If the limit switch of a stacker's lift fails, something solid must catch the carriage at the top. One stop sits behind each of the two mast uprights.

Requirements, from the upright's rear face and centre line:

- The upright is an I-section: flange 65 wide and 14 thick, web 10 thick on the centre line.
- A steel flag on the carriage comes up from below. It spans 4 to 16 mm behind the rear face, and from 36 mm on one side of the centre line to 26 mm on the other.
- The stop's lower edge is where the travel ends.
- Force: 10 kN upwards on each stop, rarely.
- The carriage is lowered into the mast from above, so the stop goes on after it and must come off again for service.
- 400 a year.

The stop has to be removable, so it is a plain block held by two M8 screws. They sit on the centre line, where the web backs the flange and gives the threads depth.

The block is sawn from S355 flat, 30 wide, 60 high and 15 thick, and drilled twice at 9 mm. At 15 mm it overlaps the flag by 11 mm, so the contact pressure is 10,000 / (30 x 11) = 30 MPa. The force acts about 10 mm off the upright's face and tries to tip the block. The height of 60 mm, with the screws 15 and 45 mm from the lower edge, gives them a long lever against that. In shear each screw carries 5 kN, about 137 MPa on its thread.

CAD program (FreeCAD, mm):

```python
"""Mast stop, drawn lying on the upright's rear face (z = 0): x from the centre line, y up from the lower edge, z to the rear."""

import FreeCAD as App
import Part
from FreeCAD import Vector

MAST_STOP = (30, 60, 15)
MAST_STOP_SCREWS = ((0, 15), (0, 45))
CLEAR = {3: 3.4, 4: 4.5, 5: 5.5, 6: 6.6, 8: 9, 10: 11, 12: 13.5, 16: 17.5}

w, h, t = MAST_STOP
part = Part.makeBox(w, h, t, Vector(-w / 2, 0, 0))
for x, y in MAST_STOP_SCREWS:
    part = part.cut(Part.makeCylinder(CLEAR[8] / 2, t, Vector(x, y, 0)))

result = part
Part.show(result)
```
